12,000 of these a year close the rear of a servo motor, hold its rear bearing and carry the encoder. Depth z runs rearward from the face on the frame; x and y start at the shaft's axis.

- Frame: 74 mm bore, sealed to IP65. M4 tie screws at (±22, ±35), with heads 7 wide and 4 high that end by z = 10.
- Bearing: 15 x 32 x 9, outer ring from z = -1.5 to 7.5. It locates the rotor: 170 N radially, 242 N rearward, and no play forward.
- Encoder cover: seats at z = 10, 70 mm bore, sealed, M3 screws at (±35.2, ±21).
- Encoder carrier: 63.6 across, on z = 10, centred by a 21 mm pilot 1.5 long; M3 screws at (±25.5, 0).
- Power plug: 11.2 x 4.2 with corners rounded to 2 mm, enters from the top at x = -0.65, z = 3.2. Its cover has M2.5 screws at x = ±10.6, z = 3.
- Feedback outlet, for the encoder's lead: its gasket, 28.4 wide, lies on the top face, y = 40, from z = 7.3 rearward across the seam with the encoder cover.
- Winding: reaches z = 1.6 between radii 21.5 and 34.3; the plug's header reaches z = 6.1.

Two spigots, a bearing hub and many holes in a plate 10 mm thick suit die-cast A380, with the fits turned afterwards. Each spigot is 4 mm long, 0.03 mm under its bore, and has an O-ring groove that squeezes a 1 mm cord by 22%.

The bearing seat is 32.02 mm, which leaves room for retaining compound. Thrust goes into a shoulder at z = 7.5 that touches only the outer ring, the compound keeps the ring from moving forward, and a circlip in front backs it up. The 21 mm passage centres the encoder and lets a press sleeve reach the inner ring.

From the front, the die cores a ring down to a 3 mm floor, which clears the winding and header. Low ribs stiffen it, and two bosses are 7 mm thick for the encoder screws' threads. The upper and lower lobes stop at z = 6, so the tie screws' heads end flush; only a pad 36 mm wide, between the upper two heads, runs on to z = 10 under the feedback outlet's gasket. A 12 x 4.8 mm window admits the plug.

The part in CadQuery (millimetres):

```python
"""Rear bracket."""

import math
import cadquery as cq

FLANGE = 80
HALF = FLANGE / 2
BOLT_CIRCLE = 90
BOLT_XY = BOLT_CIRCLE / 2 * math.cos(math.radians(45))
EDGE = 0.3
LEAD_IN = 0.5
RELIEF_R, LOBE_R = 6, 3.5
ARM = BOLT_XY - RELIEF_R
BRACKET_AT = 79
SEAT_AT = 85
COVER_AT = 89
BRACKET_L = COVER_AT - BRACKET_AT
LOBE_T = SEAT_AT - BRACKET_AT
ROUND_D, PAD_W = 75.4, 36
DRAFT, CORE_DRAFT, CAST_R = 1, 2, 1
FRAME_BORE = 74
COVER_BORE = 70
SPIGOT_L, SPIGOT_PLAY, SPIGOT_BORE = 4, 0.03, 69.6
GROOVE_FROM = 1.2
GROOVE_W = 1.5
GROOVE_DEPTH = 0.78
TIE_X = 22
TIE_Y = 35
TIE_HOLE = 4.5
TIE_HOLES = [(sx * TIE_X, sy * TIE_Y) for sx in (1, -1) for sy in (1, -1)]
COVER_HOLES = [(sx * 35.2, sy * 21) for sx in (1, -1) for sy in (1, -1)]
RIB_T = 2.5
LOBE_CORE = (36.4, 16.2)
LOBE_CORE_D = 3.4
BRACKET_CORE_Z = 3.5
BRACKET_RIBS, BRACKET_RIB_Z, BRACKET_FLOOR_Z, REAR_HUB_D = (0, 45, 135, 180, 225, 315), 5.5, 7, 38.6
REAR_RELIEF_D, REAR_PASSAGE_D = 27, 21  # the passage admits a press sleeve to the inner ring, and centres the encoder
SCREW_BOSS_D, ENCODER_BOSS_Z = 7, 3
METRIC = {2.5: (0.45, 2.05, 2.9), 3: (0.5, 2.5, 3.4), 4: (0.7, 3.3, 4.5)}
OUTLET_TAPPED = (4.8, 5.6)
REAR_BEARING, REAR_BEARING_AT = (15, 32, 9), 77.5
REAR_SEAT_D = 32.02
CIRCLIP_T, CIRCLIP_GROOVE_D, CIRCLIP_GROOVE_W, CIRCLIP_EDGE = 1.2, 33.7, 1.3, 2.75  # DIN 472 for a 32 bore, which asks an edge of 2.6
CIRCLIP_PLAY = 0.05
CIRCLIP_AT = REAR_BEARING_AT - CIRCLIP_T - CIRCLIP_PLAY
REAR_HUB_Z = CIRCLIP_AT - CIRCLIP_EDGE - BRACKET_AT
STACK = 45
STACK_AT = 24
STACK_END = STACK_AT + STACK
OUTER_CHEEK = (11, 7.7)
GUIDE_T = 1
GUIDE_AT = STACK_END + OUTER_CHEEK[1]
BOARD_T = 1.6
RING_BOARD_AT = GUIDE_AT + GUIDE_T
ENCODER_SEAT_D = 65
ENCODER_R = 25.5
POWER_PAIR = dict(socket=(12.4, 5.8, 6.2), x=-0.65)
POWER_WAY_AT = RING_BOARD_AT + BOARD_T + POWER_PAIR["socket"][1] / 2
POWER_WAY = (12, 4.8)
OUTLET_SCREW_X = 10.6
POWER_SCREW_AT = 82


def slope(angle):
    return math.tan(math.radians(angle))


def turned(points, plane="XZ", origin=(0, 0, 0)):
    """A closed outline of (radius, height), revolved about the plane's y axis."""
    return cq.Workplane(plane, origin=origin).polyline(points).close().revolve(360, (0, 0, 0), (0, 1, 0))


def drilled(d, depth):
    """Half section of a blind hole along -z, with the drill's point."""
    return [(d / 2, -depth), (0, -depth - d / 2 / slope(59))]


def tapped_hole(size, depths, origin):
    """A tapped hole that enters the housing's top face at origin."""
    thread, depth = depths
    core = METRIC[size][1]
    return turned([(0, 0), (size / 2, 0), (size / 2, -thread), (core / 2, -thread), *drilled(core, depth)], "XY", origin)


def cross():
    body = (
        cq.Workplane("XY").rect(FLANGE, 2 * ARM).extrude(BRACKET_L)
        .union(cq.Workplane("XY").rect(2 * ARM, FLANGE).extrude(BRACKET_L))
    )
    reach = lambda e: max(abs(e.Center().x), abs(e.Center().y))
    body = body.edges("|Z").filter(lambda e: reach(e) < ARM + 0.01).fillet(RELIEF_R)
    return body.edges("|Z").filter(lambda e: reach(e) > HALF - 0.01).fillet(LOBE_R)


def round_outline(z, pad_top):
    """The round rear of the motor, with the pad for the feedback outlet."""
    r, x = ROUND_D / 2, PAD_W / 2
    y = math.sqrt(r**2 - x**2)
    return (
        cq.Workplane("XY", origin=(0, 0, z))
        .moveTo(x, y)
        .lineTo(x, pad_top)
        .lineTo(-x, pad_top)
        .lineTo(-x, y)
        .threePointArc((0, -r), (x, y))
        .close()
    )


def spigot_profile(bore, z, way):
    """The outside of a spigot that enters a bore, from its root at z to its tip, with the O-ring groove and a lead-in."""
    r, root = (bore - SPIGOT_PLAY) / 2, bore / 2 - GROOVE_DEPTH
    steps = [(r, 0), (r, GROOVE_FROM), (root, GROOVE_FROM), (root, GROOVE_FROM + GROOVE_W), (r, GROOVE_FROM + GROOVE_W), (r, SPIGOT_L - LEAD_IN), (r - EDGE, SPIGOT_L)]
    return [(x, z + way * h) for x, h in steps]


def lobe_core(x, y):
    """A slot in a side lobe, from the hole at (x, y) toward the middle of the side."""
    end_x, end_y = math.copysign(LOBE_CORE[0], x), math.copysign(LOBE_CORE[1], y)
    width = LOBE_CORE_D + 0.4
    return (
        cq.Workplane("XY", origin=((x + end_x) / 2, (y + end_y) / 2, -1))
        .slot2D(math.hypot(x - end_x, y - end_y) + width, width, math.degrees(math.atan2(y - end_y, x - end_x)))
        .extrude(BRACKET_CORE_Z + 1, taper=CORE_DRAFT)
    )


ENCODER_HOLES = [(ENCODER_R, 0), (-ENCODER_R, 0)]


def bracket_pocket():
    """What the die cores out of the rear bracket from the front: a ring with ribs and two screw bosses, and slots in the lobes."""
    mouth, lean = REAR_HUB_Z - 1, slope(CORE_DRAFT)
    inner = lambda z: REAR_HUB_D / 2 + (z - REAR_HUB_Z) * lean
    outer = lambda z: SPIGOT_BORE / 2 - (z + SPIGOT_L) * lean
    floor = cq.Workplane("XY", origin=(0, 0, BRACKET_FLOOR_Z))
    ribs = (
        floor.pushPoints([
            cq.Location((0, 0, 0), (0, 0, 1), angle) * cq.Location(((REAR_HUB_D + SPIGOT_BORE) / 4, 0, 0))
            for angle in BRACKET_RIBS
        ])
        .rect(18, RIB_T)
        .extrude(BRACKET_RIB_Z - BRACKET_FLOOR_Z, taper=CORE_DRAFT)
    )
    bosses = (
        cq.Workplane("XY", origin=(0, 0, BRACKET_FLOOR_Z))
        .pushPoints(ENCODER_HOLES)
        .circle(SCREW_BOSS_D / 2)
        .extrude(ENCODER_BOSS_Z - BRACKET_FLOOR_Z, taper=CORE_DRAFT)
    )
    pocket = (
        turned([(inner(mouth), mouth), (inner(BRACKET_FLOOR_Z), BRACKET_FLOOR_Z), (outer(BRACKET_FLOOR_Z), BRACKET_FLOOR_Z), (outer(mouth), mouth)])
        .faces(">Z").edges().fillet(CAST_R)
        .cut(ribs)
        .cut(bosses)
    )
    for x, y in COVER_HOLES:
        pocket = pocket.union(lobe_core(x, y))
    return pocket


def bracket_steps():
    """The room for the tie screws' heads, behind the upper and lower lobes."""
    boss = round_outline(LOBE_T, HALF + 4).extrude(BRACKET_L, taper=DRAFT)
    return (
        cq.Workplane("XY", origin=(0, 0, LOBE_T))
        .pushPoints([(0, ARM + 10), (0, -ARM - 10)])
        .rect(2 * BOLT_XY, 18)
        .extrude(BRACKET_L, taper=-DRAFT)
        .cut(boss)
    )


hub_end, seat = REAR_HUB_Z, REAR_SEAT_D / 2
shoulder, tip = REAR_BEARING_AT + REAR_BEARING[2] - BRACKET_AT, BRACKET_L + SPIGOT_L
bracket = (
    cross()
    .cut(bracket_steps())
    .union(turned([(0, 0), *spigot_profile(FRAME_BORE, 0, -1), (0, -SPIGOT_L)]))
    .union(turned([(ENCODER_SEAT_D / 2, BRACKET_L), *spigot_profile(COVER_BORE, BRACKET_L, 1), (ENCODER_SEAT_D / 2 + EDGE, tip), (ENCODER_SEAT_D / 2, tip - EDGE)]))
    .union(cq.Workplane("XY").circle(REAR_HUB_D / 2 + 2).extrude(hub_end))
    .cut(bracket_pocket())
)
# bearing seat; its shoulder touches the outer ring only
bracket = bracket.cut(
    turned([(0, hub_end), (seat + LEAD_IN, hub_end), (seat, hub_end + LEAD_IN), (seat, shoulder), (REAR_RELIEF_D / 2, shoulder), (REAR_RELIEF_D / 2 - 0.2, shoulder + 0.5),
            (REAR_PASSAGE_D / 2, shoulder + 0.5), (REAR_PASSAGE_D / 2, BRACKET_L), (0, BRACKET_L)])
)
bracket = (
    bracket
    .cut(cq.Workplane("XY", origin=(0, 0, CIRCLIP_AT - BRACKET_AT)).circle(CIRCLIP_GROOVE_D / 2).extrude(CIRCLIP_GROOVE_W))
    .cut(cq.Workplane("XY").pushPoints(TIE_HOLES).circle(TIE_HOLE / 2).extrude(LOBE_T))
    .cut(cq.Workplane("XY").pushPoints(ENCODER_HOLES + COVER_HOLES).circle(3 / 2).extrude(BRACKET_L))
    .cut(cq.Workplane("XZ", origin=(POWER_PAIR["x"], HALF, POWER_WAY_AT - BRACKET_AT)).slot2D(*POWER_WAY).extrude(7.5))
)
for side in (1, -1):
    bracket = bracket.cut(tapped_hole(2.5, OUTLET_TAPPED, (side * OUTLET_SCREW_X, HALF, POWER_SCREW_AT - BRACKET_AT)))

result = bracket
```
